This plate is the floor of a 25 kg indoor robot: everything stands on it or hangs from it. We need 1,500 a year. Datum: centre of the underside, x left, y rear, in mm.

- Four 20 mm square posts at (±75, ±65), each with an M5 screw from below. A push at the head pulls 120 N on a post.
- Two drive wheels, 140 x 30, at x = ±152, axles 30 below the underside, rising up to 5.5.
- Guide shafts of 16 mm at (82, -34) and (-82, 34). Each bearing flange has four M4 screws on a 38 circle, on the diagonals.
- M5 screws from brackets, battery tray and battery rods at (±92, ±147), (±92, ±163), (±72, ±136), (±102, ±136), (0, ±95.5), (±50, 0).
- M4 screws at (±122, ±92) and (-115, 104).
- Cable grommets for 20 mm holes at (±58, 100) and (±92, -92).

The skirt leaves a radius of 205.

The plate has to take 33 screws besides the posts, many with no room for a nut behind them. I make it from 6.35 mm S235, which has room for 1.3 diameters of M5 thread in the plate itself. The brackets' M5 x 8 screws pass 3 mm of bracket first and engage 5 mm, or 1.0 diameter, which is still a little more than the height of a standard M5 nut. It is laser-cut flat, tapped and zinc-plated, with the threads masked.

The outline is a circle of 195 mm radius, which leaves 10 mm to the skirt. Two openings for the wheels start at x = ±130, 7 mm inside the tyres, and run out to the rim. They are 144 mm long. With the wheel fully up, its axle is 24.5 mm below the underside and the tyre is 131 mm long where it passes the plate, so about 6 mm stays free at each end. The corners have a 6 mm radius.

The posts get 5.5 mm clearance holes and the guide shafts 17 mm. The plate weighs about 5 kg, which is welcome this low in a tall robot.

CAD program (build123d, mm):

```python
"""Chassis plate."""

import math
from functools import cache
from build123d import *

WALL = 3.0  # web of the wheel
M5 = 5.5
WHEEL_R = 70
WHEEL_W = 30
WHEEL_WEB = 8.5
CHASSIS_R = 195
CHASSIS_T = 6.35
EARTH_AT = (-115, 104)
CRADLE_X = 106
GUIDE_AT = (82, -34)
GUIDE_D = 16
GUIDE_PCD = 38
WHEEL_HOUSING_L = 51
WHEEL_X = CRADLE_X + WHEEL_HOUSING_L  # where the hub meets the outer bearing
TRACK = 2 * (WHEEL_X + WHEEL_WEB) + WALL - WHEEL_W  # between the middles of the tyres, whose outer ends are flush with the wheel's web
DIAGONALS = (45, 135, 225, 315)
CASTER_Y = 155
CASTER_FEET = (92, 8)
RING_CUPS = (122, 92)
GROMMET_AT = (58, 100)
SENSOR_GROMMET_AT = (92, -92)
BATTERY_ROD_X = 50
TRAY_SCREW_Y = 95.5
POST_X = 75
POST_Y = 65
BRACKET_X = 87
BRACKET_Y = 155
BRACKET_FEET = (15, 19)
CUT = Mode.SUBTRACT


def polar(radius, degrees):
    return radius * math.cos(math.radians(degrees)), radius * math.sin(math.radians(degrees))


def circle_of(diameter, angles):
    return [polar(diameter / 2, a) for a in angles]


def corners(x, y):
    return [(x, y), (x, -y), (-x, -y), (-x, y)]


def pair(x, *rest):
    return [(x, *rest), (-x, *rest)]


def holes(points, d, depth, plane=Plane.XY):
    """Holes from a plane along its normal."""
    with Locations([plane.location * Pos(*p) for p in points]):
        Cylinder(d / 2, depth, align=(Align.CENTER, Align.CENTER, Align.MIN), mode=CUT)


GUIDES = [(s * GUIDE_AT[0], s * GUIDE_AT[1]) for s in (1, -1)]
GUIDE_SCREWS = [(x + dx, y + dy) for x, y in GUIDES for dx, dy in circle_of(GUIDE_PCD, DIAGONALS)]
GROMMETS = pair(*GROMMET_AT) + pair(*SENSOR_GROMMET_AT)
CASTER_SCREWS = [(x, s * CASTER_Y + y) for s in (1, -1) for x, y in corners(*CASTER_FEET)]
BRACKET_SCREWS = [(x + dx, y) for x, y in corners(BRACKET_X, BRACKET_Y - BRACKET_FEET[1]) for dx in (-BRACKET_FEET[0], BRACKET_FEET[0])]
TRAY_SCREWS = [(0, TRAY_SCREW_Y), (0, -TRAY_SCREW_Y)]


@cache
def make_chassis_plate():
    with BuildPart() as plate:
        with BuildSketch() as outline:
            Circle(CHASSIS_R)
            with Locations(pair(TRACK / 2 + 28, 0)):
                Rectangle(100, 2 * WHEEL_R + 4, mode=CUT)
            fillet(outline.vertices(), 6)
        extrude(amount=CHASSIS_T)
        holes(corners(POST_X, POST_Y), M5, CHASSIS_T)
        holes(GROMMETS, 20, CHASSIS_T)
        holes(GUIDES, GUIDE_D + 1, CHASSIS_T)
        holes([*corners(*RING_CUPS), *GUIDE_SCREWS, EARTH_AT], 4, CHASSIS_T)
        holes(CASTER_SCREWS + BRACKET_SCREWS + TRAY_SCREWS + pair(BATTERY_ROD_X, 0), 5, CHASSIS_T)
    return plate.part


result = make_chassis_plate()
```
